Each suction cup of a panel gripper sits on a threaded stem, M16 x 1.5, which passes beside a 40 mm square rail. We need the piece that ties stem to rail.

It lies on the rail's front face, where a slot along the middle takes an M6 screw and nut at any point. Behind the piece, next to the rail, a nut 24 mm across flats tightens the stem; in front, the stem has a 21 mm collar. The stem should stand as near to the rail as that nut allows.

At full speed the cup pulls away from the rail with 80 N. Hirers move the cups often, and sometimes ram them into a stand. Oil and coolant are about. A gripper has eight, so 8,000 a year are needed.

How far the stem stands out decides the rest. The nut is 27.7 mm over its corners, so its centre must be at least 20 + 13.9 = 33.9 mm from the rail's middle. I take 36, which leaves 2 mm for it to turn.

A flat strip, 30 × 64 × 5 mm, then has a 16.5 mm hole for the stem and a 6.6 mm hole for the screw, 36 mm apart. The pull bends it most at the screw: 80 × 36 = 2,900 N mm on a section of 97 mm³, or 30 MPa. The end runs 13 mm past the screw and props itself on the rail, so the screw sees about 300 N.

One screw is enough, and makes a move quick. A cup that is rammed sideways can turn on it before the strip bends.

Mild steel suits repeated clamping under nuts. The blank is laser-cut with 5 mm corners, tumbled, and zinc-plated against coolant.

CAD program (FreeCAD, mm):

```python
"""Cup holder."""

import FreeCAD as App
import Part
from FreeCAD import Vector

CLEARANCE = {3: 3.4, 4: 4.5, 5: 5.5, 6: 6.6, 8: 9, 10: 11, 12: 13.5, 16: 17.5, 20: 24}

CUP_DROP = 36
HOLDER_WIDTH, HOLDER_THICK = 30, 5

holder = Part.makeBox(HOLDER_WIDTH, CUP_DROP + 13 + 15, HOLDER_THICK, Vector(-HOLDER_WIDTH / 2, -15, 0))
holder = holder.makeFillet(5, [e for e in holder.Edges if e.BoundBox.ZLength > HOLDER_THICK / 2])

for d, point in ((16.5, Vector(0, 0, 0)), (CLEARANCE[6], Vector(0, CUP_DROP, 0))):
    holder = holder.cut(Part.makeCylinder(d / 2, HOLDER_THICK, point))

result = holder
Part.show(result)
```
